Last gear of a micro servo; it drives the horn and turns the potentiometer. Datum: centre of the wheel's underside, z up, in mm.

- Driver: glass-filled nylon pinion, 9 teeth, module 0.3, shift 0.55, tip radius 1.77, 5.8 away toward −y, toothed to z 3.6. Reduction 3.2.
- Potentiometer shaft 1.3, ending at z 3.55; above z 2.05 a flat toward −y leaves 1.05.
- Beneath: second gear, free on the same shaft, its collar 2.5 across and ending at z −0.05; the driver's own wheel, tip radius 4.44, ends at z −0.3.
- Case: roof z 3.8, bore 4.45 up to z 5.6, wall at radius 4.77.
- Stop track in the roof: 220° wide, centred on +y, radii 2.8 to 4.45, top z 4.9, bevelled outside. Travel is ±90°.
- Horn from z 6.0: 15-tooth spline, 3.9 over 3.4, 2.8 long, turned 51° from +x when the stop is centred on +y. Its 1.7 by 5 screw passes a 1.1 web.

Stall torque is 0.118 N·m, with a 14 N side pull at z 9.6. Yearly need: 200,000.

At stall the teeth carry 0.118 N·m on a 4.43 mm working radius, or 27 N. Over a 3.6 mm face that is about 65 MPa at the root, too much for an unfilled resin. I mould the gear in PBT with 30% glass, which is also unlike the nylon pinion it rubs on.

The wheel has 29 teeth. Above it a 4.4 mm journal runs in the roof, with a thrust collar 6.2 mm across beneath the bore. The 40° stop lug leaves 90° of swing each way in the track.

The shaft's seat is full round for 2.3 mm, so bending falls on the round section. Above that, the seat's flat stands 0.02 mm proud to take up play. A ring cored 2.4 mm deep leaves hub and rim about 1 mm thick, so they cool evenly.

The gate lies in a notch 0.4 mm deep in the spline's end, so its stub cannot lift the horn.

The part in build123d (millimetres):

```python
"""Output gear."""

from collections import namedtuple
from functools import cache
from math import acos, cos, pi, radians, sin, tan
from build123d import *

DRAFT = 0.5
HORN_Z, HORN_ANGLE = 24.9, 51
SPLINE_TEETH = 15
SPLINE_D = 3.9
SPLINE_ROOT_D = 3.4
SPLINE_H = 2.8
HORN_WEB = 1.1
HORN_SCREW_D, HORN_SCREW_L = 1.7, 5
Teeth = namedtuple("Teeth", "module count shift tip_r root_r")
PRESSURE_ANGLE, THINNING = 20, 0.05  # each tooth is thinned by so many modules for backlash
OUTPUT_WHEEL = Teeth(0.3, 29, -0.2, 4.63, 3.97)
GEAR1_FACE, GEAR2_FACE, GEAR3_FACE, OUTPUT_FACE = 0.7, 1.1, 2.0, 3.6
END_FLOAT, WHEEL_GAP = 0.05, 0.3  # three end floats lie in each stack; two neighbouring wheels can close by four at most
GEAR1_Z = 14.2
GEAR2_Z = GEAR1_Z + GEAR1_FACE + WHEEL_GAP
GEAR3_Z = GEAR2_Z + GEAR2_FACE + WHEEL_GAP
OUTPUT_Z = GEAR3_Z + GEAR3_FACE + WHEEL_GAP
SNUG = 0.02
LEAD_IN = 0.15
GATE_NOTCH_ARC, GATE_NOTCH_DEPTH, GATE_NOTCH_DRAFT = 48, 0.4, 10  # the output gear's gate lies in this notch, under the horn's seat
JOURNAL_D = 4.4
THRUST_D = 6.2
CORING_D, CORING_HUB_D, CORING_DEPTH = 6.0, 3.4, 2.4
KEY_ROUND_L = 2.3
KEY_L = 3.8
STOP_ARC = 40
STOP_INNER_R = 2.95
STOP_R = 4.3
STOP_Z = 23.6
STOP_BEVEL = 0.4
GEAR_ROOF_Z = 22.7
PILOT_RATIO = 0.8
POT_SHAFT_D, POT_SHAFT_FLAT = 1.3, 1.05  # steel: it carries the lower end of the output gear, and brass would bend
UP = (Align.CENTER, Align.CENTER, Align.MIN)


def level(z):
    return Plane.XY.offset(z)


def drafted(plan, z0, z1, angle=DRAFT):
    """A plan, true to size at z0, run up or down to z1; it narrows on the way, or widens if the angle is negative."""
    with BuildPart() as prism:
        extrude(level(z0) * plan, amount=z1 - z0)
        draft([f for f in prism.faces() if abs(f.normal_at().Z) < 0.5], level(z0), angle if z1 > z0 else -angle)
    return prism.part


def turned(points, y=0.0, rounds=()):
    """A profile of (r, z) points, turned about an upright axis; rounds: (index of a point, radius)."""
    with BuildPart() as body:
        with BuildSketch(Plane.XZ.offset(-y)) as profile:
            Polygon(*points, align=None)
            for k, radius in rounds:
                fillet(profile.vertices().sort_by_distance((*points[k], 0))[0], radius)
        revolve(axis=Axis((0, y, 0), (0, 0, 1)))
    return body.part


def mouth(x, y, z, d, way):
    """The lead-in of a hole of diameter d that opens at z and runs up (1) or down (-1) from there."""
    with BuildPart() as cone:
        with Locations(Location((x, y, z), (0 if way > 0 else 180, 0, 0))):
            Cone(d / 2 + LEAD_IN, d / 2, LEAD_IN, align=UP)
    return cone.part


def sector(r, arc):
    """A sector about the origin, centred on +y."""
    with BuildSketch() as fan:
        with BuildLine():
            rim = CenterArc((0, 0), r, 90 - arc / 2, arc)
            Polyline(rim @ 1, (0, 0), rim @ 0)
        make_face()
    return fan.sketch


def stop_ring(z0, arc, play=0.0):
    """The stop lug, or with play its track: it rises outside the output bearing and is bevelled where the case slopes above it."""
    inner, outer, top = STOP_INNER_R - play, STOP_R + play, STOP_Z + 1.3 * play
    with BuildPart() as ring:
        add(turned([(inner, z0), (outer, z0), (outer, top - STOP_BEVEL), (outer - STOP_BEVEL, top), (inner, top)]))
        extrude(level(z0) * sector(2 * STOP_R, arc), amount=top - z0, mode=Mode.INTERSECT)
    return ring.part


def flatted(d, flat):
    """A circle with one flat, at that distance from its centre on the -y side."""
    with BuildSketch() as face:
        Circle(d / 2)
        with Locations((0, -flat - d / 2)):
            Rectangle(d, d, mode=Mode.SUBTRACT)
    return face.sketch


def polar(r, angle):
    return r * cos(angle), r * sin(angle)


def spline_plan(grow=0.0):
    pitch = 2 * pi / SPLINE_TEETH
    tooth = ((SPLINE_ROOT_D, -0.36), (SPLINE_D, -0.13), (SPLINE_D, 0.13), (SPLINE_ROOT_D, 0.36))
    with BuildSketch() as face:
        Polygon(*[polar((d + grow) / 2, (k + share) * pitch) for k in range(SPLINE_TEETH) for d, share in tooth], align=None)
    return face.sketch


@cache
def gear_plan(teeth):
    """Involute teeth whose roots are one arc, tangent to both flanks; the first tooth points to +x."""
    module, count, shift, tip_r, root_r = teeth
    alpha, pitch = radians(PRESSURE_ANGLE), 2 * pi / count
    pitch_r = module * count / 2
    base_r, thickness = pitch_r * cos(alpha), module * (pi / 2 + 2 * shift * tan(alpha) - THINNING)

    def roll(r):
        return acos(min(base_r / r, 1))

    def half_angle(r):
        return thickness / (2 * pitch_r) + tan(alpha) - alpha - tan(roll(r)) + roll(r)

    def root_under(r):
        """How deep the arc reaches that leaves the flanks at radius r."""
        gap = pitch / 2 - half_angle(r)
        return r * (cos(roll(r)) - sin(gap)) / cos(gap + roll(r))

    foot_r = min((root_r + module * k / 500 for k in range(500)), key=lambda r: abs(root_under(r) - root_r))
    start_r = max(base_r, foot_r)
    radii = [start_r + (tip_r - start_r) * share for share in (0, 0.03, 0.1, 0.25, 0.5, 0.75, 1)]
    rising, falling = ([polar(r, side * half_angle(r)) for r in radii] for side in (-1, 1))
    feet = polar(foot_r, half_angle(start_r)), polar(foot_r, pitch - half_angle(start_r))
    with BuildLine() as tooth:
        Spline(*rising)
        ThreePointArc(rising[-1], (tip_r, 0), falling[-1])
        Spline(*falling)
        ThreePointArc(feet[0], polar(root_r, pitch / 2), feet[1])
        if start_r > foot_r:
            Line(falling[0], feet[0])
            Line(feet[1], polar(start_r, pitch - half_angle(start_r)))
    with BuildSketch() as face:
        make_face([edge.rotate(Axis.Z, 360 * k / count) for k in range(count) for edge in tooth.edges()])
    return face.sketch


thrust, neck = GEAR_ROOF_Z - END_FLOAT - OUTPUT_Z, HORN_Z - OUTPUT_Z
top, pilot_d = neck + SPLINE_H, PILOT_RATIO * HORN_SCREW_D
with BuildPart() as gear:
    extrude(gear_plan(OUTPUT_WHEEL), amount=OUTPUT_FACE)
    lug = stop_ring(OUTPUT_Z + OUTPUT_FACE, STOP_ARC)
    with Locations((0, 0, -OUTPUT_Z)):
        add(lug)
    # Thrust collar, journal and spline
    add(turned([(0, OUTPUT_FACE), (THRUST_D / 2, OUTPUT_FACE), (THRUST_D / 2, thrust), (JOURNAL_D / 2, thrust), (JOURNAL_D / 2, neck - 0.1 - LEAD_IN),
                (JOURNAL_D / 2 - LEAD_IN, neck - 0.1), (0, neck - 0.1)]))
    with BuildSketch(level(neck - 0.1)):
        add(spline_plan(), rotation=HORN_ANGLE)
    extrude(amount=SPLINE_H + 0.1)
    add(turned([(SPLINE_ROOT_D / 2 + 0.05, top), (SPLINE_D, top), (SPLINE_D, top - SPLINE_D / 2)]), mode=Mode.SUBTRACT)
    # Cored underside, and the seat for the potentiometer shaft, whose flat stands a little proud to take up the play
    add(turned([(CORING_HUB_D / 2, 0), (CORING_D / 2, 0), (CORING_D / 2 - 0.05, CORING_DEPTH), (CORING_HUB_D / 2 + 0.05, CORING_DEPTH)],
               rounds=[(2, 0.3), (3, 0.3)]), mode=Mode.SUBTRACT)
    seat_d = POT_SHAFT_D + SNUG
    Cylinder(seat_d / 2, KEY_ROUND_L, align=UP, mode=Mode.SUBTRACT)
    extrude(flatted(seat_d, POT_SHAFT_FLAT - POT_SHAFT_D / 2 - SNUG), amount=KEY_L, mode=Mode.SUBTRACT)
    add(mouth(0, 0, 0, seat_d, 1), mode=Mode.SUBTRACT)
    with Locations((0, 0, top)):
        Hole(pilot_d / 2, HORN_SCREW_L - HORN_WEB + 0.6)
    add(mouth(0, 0, top, pilot_d, -1), mode=Mode.SUBTRACT)
    # Notch for the gate in the spline's end, two teeth wide
    add(drafted(Rot(0, 0, 90) * sector(SPLINE_D, GATE_NOTCH_ARC), top - GATE_NOTCH_DEPTH, top, -GATE_NOTCH_DRAFT), mode=Mode.SUBTRACT)

result = gear.part
```
